The computer box on a rover needs a cover that also carries an instrument tray. Measure x from the rover's rear tower, negative to the rear, y from the centre line, and z up from the box's rim.

1. Box: x -141 to -31, y ±45. Its screw holes, for 2.9 mm tapping screws, lie at x -144 and -28, y ±15, in material that reaches 4 mm round them.
2. Tray: x -143 to -55, y ±45. Its closed underside lies at z = 19, with clearance holes for the same screws at x -112 and -70, y ±36. Tray and instrument weigh 0.11 kg.
3. A heat sink with a fan lies below, x -121 to -63, y ±20, its top at z = -5. It must get rid of 15 W upward.
4. Knocks of 5 g, and dusty air.
5. Four a year.

The cover has two jobs that compete for the same area: letting hot air out and holding a tray over it. I stand the tray on four posts near the edges and leave the middle to the air.

Six slots, each 4 x 44 mm, lie right above the heat sink and give about 1,050 mm² of opening. The plate is 3 mm thick, so 16 mm remains under the tray for the air to escape sideways. The tray also keeps falling sand off the slots.

The posts are 11 mm thick with 13 mm deep pilot holes. At 5 g the tray pushes with only 5.4 N, so they are sized for the screws and not for strength.

Two of the box's screw holes lie outside its rear wall and two in front, so the plate has a 38 mm wide tongue at each end to reach them. Plate and posts are printed as one piece in PA12 powder.

The model, in OpenSCAD:

```openscad
// Housing lid.

$fn = 96;

PILOT = 2.3;
REAR_ENDS = [-141, -31];
REAR_HALF = 45;
REAR_H = 39;
LID_T = 3;
SENSOR_Z = 58;
LID_SCREWS = [for (x = [-144, -28], y = [-15, 15]) [x, y]];
SENSOR_POSTS = [for (x = [-112, -70], y = [-36, 36]) [x, y]];
eps = 0.01;

// Cylinders along z at the (x, y) spots.
module bosses(d, spots, low, high) {
    for (p = spots)
        translate([p[0], p[1], low])
            cylinder(d = d, h = high - low);
}

// A rectangle between two x and two y values, with corners rounded by r.
module rect(u, v, r) {
    translate([u[0], v[0]])
        offset(r = r)
            translate([r, r])
                square([u[1] - u[0] - 2 * r, v[1] - v[0] - 2 * r]);
}

function span(half) = [-half, half];

difference() {
    union() {
        linear_extrude(LID_T) {
            rect(REAR_ENDS, span(REAR_HALF), 4);
            rect([REAR_ENDS[0] - 7, REAR_ENDS[1] + 7], span(19), 3);
        }
        bosses(11, SENSOR_POSTS, 0, SENSOR_Z - REAR_H);
    }
    bosses(PILOT, SENSOR_POSTS, 6, SENSOR_Z - REAR_H + eps);
    bosses(3.2, LID_SCREWS, -eps, LID_T + eps);
    for (x = [-116 : 10 : -66])
        translate([x - 2, -22, -eps])
            cube([4, 44, LID_T + 2 * eps]);
}
```
